- Seals the cover of a drone's power board against a flat moulded deck. 20,000 a year.
- Datum: centre of the cover.
- Cover: rim 208 × 45 mm outside, corner radius 6, wall 2 mm. An ear at each short end, 14 mm wide, reaches to 117 mm from the centre.
- Screws: one in each ear, 111 mm from the centre, through a round stop of 5.4 mm diameter that holds the rim 1.4 mm above the deck.
- Already fitted when the gasket goes on: the board, 160 × 38 mm, and two cable plugs with flanges 18.4 × 38.4 mm, centred 90 mm either side.
- Two light screws must close it. Rain, mist and hosing; the cover is opened for repairs.

With only two screws, over 200 mm apart, a firm rubber gasket would bow the cover between them. I use closed-cell foam, 2 mm thick, which the stops squeeze by 30% to 1.4 mm however hard the screws are turned.

The frame is cut in one stroke from sheet. Its window, 200 × 39 mm, drops over the board with 0.5 mm to spare on each long side and over the plugs' flanges with 0.3 mm. That leaves a strip 3 mm wide along the sides and 4 mm at the ends, wider than the cover's 2 mm wall, so a small shift doesn't open a leak.

The strip runs out into the ears, where 5.6 mm holes slip over the stops. They locate the gasket while the cover goes on, so it needs no glue and lifts off again for a repair.

The part in OpenSCAD (millimetres):

```openscad
// Rear gasket.

$fn = 96;

GASKET_T = 2;
REAR_COVER_HALF = 104;
REAR_COVER_W = 45;
REAR_COVER_SCREW = 111;
COLLAR_D = 5.4;
SIDES = [1, -1];

module oblong(w, h, r) {
    offset(r = r)
        offset(delta = -r)
            square([w, h], center = true);
}

module outside() {
    // Rounds of 1 mm where the screw tabs meet the cover's ends
    offset(r = -1)
        offset(delta = 1)
            union() {
                oblong(2 * REAR_COVER_HALF, REAR_COVER_W, 6);
                oblong(2 * (REAR_COVER_SCREW + 6), 14, 5);
            }
}

// Foam between two outlines, with round holes.
module rear_gasket() {
    linear_extrude(height = GASKET_T)
        difference() {
            outside();
            oblong(2 * REAR_COVER_HALF - 8, REAR_COVER_W - 6, 3);
            for (s = SIDES)
                translate([s * REAR_COVER_SCREW, 0])
                    circle(d = COLLAR_D + 0.2);
        }
}

rear_gasket();
```
